The chassis is the lower body of a pool cleaner and carries every other unit. Datum: centre of the robot on the pool floor; x forward, y left, z up, in mm.

- Sealed motor unit: underside at z 19, screw bosses at (±28, ±127).
- Side plates: inner faces at y ±156, screw holes at x ±62, z 20.5 and x ±127, z 109.5.
- Shell: rests at z 188, screws at (±149.5, ±100).
- Two dirt baskets: inlet spigots 18.2 × 219.2 centred at x ±84, shoulders at z 30.
- Brush rollers: Ø100, axes at x ±151, z 50.
- Four drain flaps, 44 × 43 × 1.5, centred at (±66, ±133.5) against the underside. Each has two 4.7 mm holes, at x 14 either side of its middle and |y| 150.
- Load: 200 N through the side plates when lifted full of water, which must then run out.
- Treated pool water to 35 °C.
- 20,000 a year.

The motor unit, side plates and shell bolt to this piece, so I make it one ABS moulding: a trough with 2.5 mm walls, open at both ends, where the side plates close it. ABS stands pool water, and the shell shades it.

The walls step outward over the rollers and stay 2.7 mm or more from the brushes. That leaves the baskets the most room.

Round each inlet a collar rises to z 30. It takes the basket's shoulder and guides the spigot with about 0.4 mm to spare on each side.

Each drain is three 9 × 22 mm slots, whose bars support the flap. The flap screws tighten on 1.2 mm collars, so the 1.5 mm silicone is squeezed by a fifth and not crushed.

Eight side screws share the 200 N, 25 N each on average. Their bosses stand on stems from the wall. Two slides form the side holes; all else draws vertically from a sprue in the middle of the floor.

The model, in CadQuery:

```python
"""Chassis."""

import math
import cadquery as cq

BOTH = (1, -1)
WALL = 2.5
DRAFT = 1.0
BOSS_D, PILOT_D, CLEAR_D, HEAD_D = 7.5, 2.7, 3.9, 7.6  # for ST3.5 tapping screws
SMALL_BOSS_D = 6.2
SMALL_PILOT_D = 2.2
DECK_SCREW = (149.5, 100)
PLATE_Y = 156
FLOOR_Z = 14
CHASSIS_TOP = 188
CHASSIS_LINE = [(97.5, FLOOR_Z), (98.8, 75), (122, 101), (143.4, 108.5), (144.8, CHASSIS_TOP)]  # outside, round the roller
CHASSIS_SCREWS = [(62, 20.5), (127, 109.5)]
INLET_X, INLET_W, INLET_L = 84, 19, 220
DRAIN_X, DRAIN_Y, DRAIN_SCREW = 66, 130, (14, 150)  # four drains, clear of the motor box
FLAP_COLLAR = 4.6
FLAP_GRIP = 1.2
BASKET_Z = 30
BOX_Z = 19
BOX_FOOT = (28, 127)


def tan(degrees):
    return math.tan(math.radians(degrees))


def four(x, y):
    return [(i * x, j * y) for i in BOTH for j in BOTH]


def level(z, points):
    """The given points on a level workplane at height z."""
    return cq.Workplane("XY", origin=(0, 0, z)).pushPoints(points)


def bosses(points, z, d, length, draft=DRAFT, way=1):
    """Bosses of diameter d at the foot, which narrow by the draft, up or down from z."""
    cone = cq.Solid.makeCone(
        d / 2, d / 2 - length * tan(draft), length, cq.Vector(0, 0, 0), cq.Vector(0, 0, way)
    )
    return level(z, points).eachpoint(lambda loc: cone.moved(loc))


def rounded(width, depth, r):
    return cq.Sketch().rect(width, depth).vertices().fillet(r)


def chassis_body(inset, length, rise=0.0):
    (x0, z0), (x1, z1) = CHASSIS_LINE[-2:]
    half = CHASSIS_LINE[:-1] + [(x1 + (x1 - x0) * rise / (z1 - z0), z1 + rise)]
    outline = cq.Workplane("XZ").polyline(half + [(-x, z) for x, z in half[::-1]]).close()
    if inset:
        outline = outline.offset2D(-inset, "intersection")
    return outline.extrude(length, both=True).edges("|Y and <Z").fillet(7 - inset)


DRAIN_SCREWS = [(x + s * DRAIN_SCREW[0], y) for x, y in four(DRAIN_X, DRAIN_SCREW[1]) for s in BOTH]

floor = FLOOR_Z + WALL
chassis = chassis_body(0, PLATE_Y).cut(chassis_body(WALL, PLATE_Y + 1, 20))
chassis = chassis.union(bosses([(0, 0)], FLOOR_Z, 8, FLAP_GRIP, 10, -1))  # pad for the sprue

inlets = [(s * INLET_X, 0) for s in BOTH]
chassis = chassis.union(
    level(floor - 1, inlets)
    .placeSketch(rounded(INLET_W + 4.6, INLET_L + 4.6, 4))
    .extrude(BASKET_Z - floor + 1, taper=DRAFT)
).cut(
    level(FLOOR_Z, inlets)
    .placeSketch(rounded(INLET_W + 0.6, INLET_L + 0.6, 2))
    .extrude(BASKET_Z - FLOOR_Z, taper=DRAFT)
)

drains = [(x + step, y) for x, y in four(DRAIN_X, DRAIN_Y) for step in (-12, 0, 12)]
chassis = (
    chassis.cut(level(FLOOR_Z, drains).placeSketch(rounded(9, 22, 2)).extrude(WALL))
    .union(bosses(DRAIN_SCREWS, floor, SMALL_BOSS_D + 0.3, 8))
    .union(level(FLOOR_Z, DRAIN_SCREWS).circle(FLAP_COLLAR / 2).extrude(-FLAP_GRIP))
    .cut(level(FLOOR_Z - FLAP_GRIP, DRAIN_SCREWS).circle(SMALL_PILOT_D / 2).extrude(9.8))
)

# boss for the shell, pad for the motor box, bosses for the side plate
deck_screws = four(*DECK_SCREW)
deck_ribs = four(DECK_SCREW[0] - 4, DECK_SCREW[1])
chassis = (
    chassis.union(bosses(deck_screws, CHASSIS_TOP, BOSS_D + 0.4, 15, way=-1))
    .union(level(CHASSIS_TOP, deck_ribs).rect(4, 2.4).extrude(-15, taper=DRAFT))
    .cut(level(CHASSIS_TOP, deck_screws).circle(PILOT_D / 2).extrude(-12))
)

box_feet = four(*BOX_FOOT)
chassis = (
    chassis.union(bosses(box_feet, floor, HEAD_D + 4.6, BOX_Z - floor))
    .cut(level(FLOOR_Z, box_feet).circle(HEAD_D / 2).extrude(WALL))
    .cut(level(floor, box_feet).circle(CLEAR_D / 2).extrude(3))
)

plate_screws = [(i * x, z) for x, z in CHASSIS_SCREWS for i in BOTH]
stem_centres = [(x, z - 4.5) for x, z in plate_screws]
for y in (PLATE_Y, 11 - PLATE_Y):
    side = cq.Workplane("XZ", origin=(0, y, 0))
    stems = side.pushPoints(stem_centres).rect(BOSS_D - 0.5, 9).extrude(11)
    chassis = (
        chassis.union(chassis_body(1, PLATE_Y + 1, 20).intersect(stems))
        .union(side.pushPoints(plate_screws).circle((BOSS_D - 0.5) / 2).extrude(11))
        .cut(side.pushPoints(plate_screws).circle(PILOT_D / 2).extrude(11))
    )

result = chassis
```
